If an end switch fails, a 3 kN actuator would push a grinder's sliding body off its linear guides. A stop at each end of both guides, 480 a year, must catch the guide block, and one alone may have to take the full force. It stands on the flat top of a steel tube with a 6 mm wall and an M6 thread, its axis 15 mm beyond the block's normal end position, of which 5 mm must stay free; the block's end face spans from 8.6 to 34 mm above the tube, but is open in the middle, 20 mm wide and up to 21.6 mm, where it straddles the guide. A cover with a channel 46 mm wide and 34 mm high passes over it, under bellows that keep out most of the dust.

A plain turned post is the simplest stop: C45 bar, 20 mm in diameter and 29 mm high, with one countersunk M6 screw down its middle. The radius of 10 mm leaves exactly the 5 mm of free travel, and being round it needs no alignment.

At 29 mm it catches a steel bar under the cover's roof, over a height of only 5.5 mm, and stays 5 mm below the roof itself. So narrow a contact will dent under 3 kN and has to be tested. The countersunk head adds no height.

The block itself can't take the blow: its end is a plastic cap that keeps the balls in. A post 24 mm high would catch it by 1.9 mm. Even spread over the post's full width, 3 kN gives 3,000 / (20 × 1.9) = 79 N/mm², where such plastic yields at about 60 to 70, and a round post touches far less than that. A taller post alone is no cure, as it still bears on a narrow strip of the cap.

So the post stops the cover, which is screwed to the blocks. The cover's designer is asked for a steel bar 12 mm thick under its roof at each end, held by two M6 screws, reaching down to 23 mm above the tube and with its outer face 14 mm beyond the cap. The tube's designer is asked to put each thread 14 mm further out, 29 mm beyond the block's normal end position, which keeps 29 − 14 − 10 = 5 mm free. The post must not be fitted without both changes.

With 3 kN acting 26 mm up, the post tries to tip over its foot's edge. The screw then has to hold 3,000 × 26 / 9.5 = 8.2 kN, within what a tightened M6 of class 10.9 bears. An M6 × 35 screw of that class passes through the post and uses the full 6 mm of the tube's wall. Zinc plating keeps off rust.

The part in CadQuery (millimetres):

```python
"""Slide stop."""

import cadquery as cq

CLEAR = {3: 3.4, 4: 4.5, 5: 5.5, 6: 6.6, 8: 9, 10: 11, 12: 13.5, 16: 18.5}

STOP_H = 29  # meets the steel bar under the cover's roof, which reaches down to 23


def end_washer(d, size, t, edge=0.5):
    """A round post with a countersunk hole down its middle; z = 0 is its foot, on the tube."""
    return (
        cq.Workplane("XY")
        .circle(d / 2)
        .extrude(t)
        .faces("<Z or >Z")
        .edges()
        .chamfer(edge)
        .faces(">Z")
        .workplane(origin=(0, 0, t))
        .cskHole(CLEAR[size], 2 * 1.12 * size, 90)  # countersunk screw, ISO 10642
    )


result = end_washer(20, 6, STOP_H)
```
